- Spreads the light of an LED board behind a robot's signal lights: one at the rear, one on each flank. 900 a year.
- Datum: the board's centre, x along it.
- LED board: 228 × 18, two M2.5 screws at x = ±109.5; its LEDs stand in a field 210 × 13 and need up to 4 of depth.
- Flanks: bonded behind a window of 210 × 13, centred on the datum.
- Rear: bonded behind a sheet with openings centred at y = 3, the largest 125 × 12, the others smaller and within x = ±103. Here it also rests on two ledges, 24 wide, at x = ±86, along y = 9.
- It must seal each opening against drips and carry the board.
- The light should look even and ice-blue.

One shape serves all three places, so there is one part to stock. Tinted opal acrylic spreads and colours the light; I laser cut the outline from 8 mm sheet, then mill the pocket and tap the ends.

The body is 228 × 18, like the board. A pocket of 210 × 13, 4 deep, takes the LEDs and leaves 4 of acrylic in front of them. The 9 mm lands at the ends hold the M2.5 threads, so the board needs no bracket.

At the rear, the two ledges sit too near the openings. With the openings centred at y = 3, the largest reaches from y = −3 to 9. The LEDs and their pocket end at y = 6.5, so the last 2.5 of its 12 would have no LED behind it, and 8 of acrylic instead of 4: the light wouldn't look even. The body ends at 9, so there would be nothing to seal against along that edge either.

So I ask the sheet's designer to move both ledges 3 further from the openings' centre line, before any sheet or diffuser is made. They are 1.5 thick and then end 10.5 from that line, still on the flat, as the sheet's bend begins at 12.9. The diffuser is drawn for the ledges there. The largest opening then spans y = ±6, in front of the LEDs, and the plain body has a land of 3 on both long sides, against 2.5 on the flanks.

The model, in build123d:

```python
"""Diffuser. Its face is bonded to the shell at z = 0; the LEDs lie in the pocket behind."""

from build123d import *

SIDES = (-1, 1)
UP = (Align.CENTER, Align.CENTER, Align.MIN)
DIFFUSER, LIGHT_POCKET, LIGHT_SCREW_X = (228, 18, 8), (210, 13, 4), 109.5


with BuildPart() as diffuser:
    Box(*DIFFUSER, align=UP)
    with BuildSketch(Plane.XY.offset(DIFFUSER[2])):
        RectangleRounded(*LIGHT_POCKET[:2], 4)
    extrude(amount=-LIGHT_POCKET[2], mode=Mode.SUBTRACT)
    with Locations(*[(s * LIGHT_SCREW_X, 0, DIFFUSER[2]) for s in SIDES]):
        Hole(2.5 / 2)  # M2.5

result = diffuser.part
```
